- Ends a flexible copper braid and connects it to a rigid busbar, at 400 A.
- The braid is a bundle of bare 0.1 mm wires, 120 mm² in all and about 25 mm wide. Its other end moves 8 mm up and down at every operation.
- Datum: the point where the braid leaves its moving clamp. The busbar's M10 bolt is 47 mm from there, square to the braid. Leave at least 30 mm of braid free to bend.
- The busbar gives a flat copper face; the bolt's head or washer presses from the other side.
- The wires must not work loose or fray at the edge.
- Indoor air, for the life of the switch.
- 12,000 a year.

A short piece of copper tube, pressed flat on the braid, makes a solid palm without a forging or a casting. I saw it 26 mm long from flat tube and tin it against tarnish. It starts 34 mm from the moving clamp, which leaves the braid room to bend.

Pressed, it measures 25 x 8 mm outside with a 1.2 mm wall. The inside is then 22.6 x 5.6 mm, or 126 mm², so 120 mm² of wire fills it to 95 % and can't shift. Soft ETP copper follows the wires as it closes, and the 2 mm outside corners don't crack.

The 10.5 mm hole for the M10 bolt is drilled after pressing, through tube and braid together, so the bolt clamps the whole stack. Both mouths are countersunk to 11.5 mm to remove the burr. About 440 mm² of flat face remain on the busbar, which makes 0.9 A/mm².

The model, in OpenSCAD:

```openscad
// Lug. The braid enters at x = 0, which is 34 mm from the moving clamp, and runs along +x. z = 0 is the middle of the thickness.

$fn = 96;

LUG_L = 26;
LUG_W = 25;
LUG_T = 8;
LUG_R = 2;
LUG_HOLE = 10.5;  // lug M10
LUG_SINK = 11.5;
LUG_WALL = 1.2;
wide = LUG_W;
thick = LUG_T;
eps = 0.01;

module rounded_rect(w, h, r) {
    offset(r = r)
        square([w - 2 * r, h - 2 * r], center = true);
}

module tube() {
    rotate([90, 0, 90])
        linear_extrude(LUG_L)
            difference() {
                rounded_rect(wide, thick, LUG_R);
                rounded_rect(wide - 2 * LUG_WALL, thick - 2 * LUG_WALL, LUG_R - LUG_WALL);
            }
}

// 90 degree countersink, open towards +z
module sink() {
    translate([0, 0, thick / 2 - LUG_SINK / 2])
        cylinder(h = LUG_SINK / 2 + eps, r1 = 0, r2 = LUG_SINK / 2 + eps);
}

difference() {
    tube();
    translate([LUG_L / 2, 0, 0]) {
        cylinder(h = thick + 2 * eps, d = LUG_HOLE, center = true);
        sink();
        mirror([0, 0, 1]) sink();
    }
}
```
